In our 240 V disconnect switch each pole breaks at two places, and the rear break of each needs help to put its arc out. That is the job of this plate. Two stand across the 9.5 mm gap, with their middles 2.9 and 5.9 mm from the open blade's nose, which makes 18,000 plates a year.

The blade, 2.5 mm thick, travels straight through both plates and must not touch them. From its rear edge, the contact point lies 5 mm forward, and the moulded floor of the chamber 4 mm to the rear. Slots up to 3 mm deep can be moulded in that floor. The chamber is at least 14.3 mm wide there. A stalled motor may have to be switched off at 132 A.

The plate should pull the arc away from the contacts and cut it into shorter ones. That needs a magnetic metal, so it is DC01 steel, blanked from 1.2 mm strip and nickel plated against rust.

Two plates of this thickness leave air gaps of 2.3, 1.8 and 3 mm between blade and jaw, so one arc becomes three.

The blade runs in a slot 5.6 mm wide, with about 1.5 mm free on each side. Behind the blade's rear edge the slot closes to a vee. The steel draws the arc down into it, off the contact.

The plate is 12 mm wide and 15 high, so its legs stand 3 mm beyond the contact point. Its lowest 3 mm are cemented into the floor, which leaves about 1 mm of steel showing under the vee. All corners are rounded by 0.6 mm.

The part in build123d (millimetres):

```python
"""Arc splitter. The blade passes in its notch; the steel draws the arc down into the vee and splits it.
Z points forward from the back of the switch; the blade's rear edge is at Z = 13."""

from build123d import *

BLADE_Z = (13, 37.5)
SPLITTER_HALF = 6
SPLITTER_T = 1.2
SPLITTER_Z = (6, 21)


def both_legs(leg):
    """The outline's points from left to right, from those of its right half."""
    return [(-p[0], *p[1:]) for p in leg[::-1]] + leg


low, top = SPLITTER_Z
with BuildPart() as part:
    with BuildSketch(Plane.XZ) as plate:
        Polygon(*both_legs([(SPLITTER_HALF, low), (SPLITTER_HALF, top), (2.8, top), (2.8, BLADE_Z[0])]), (0, BLADE_Z[0] - 3), align=None)
        fillet(plate.vertices(), 0.6)
    extrude(amount=SPLITTER_T / 2, both=True)

result = part.part
```
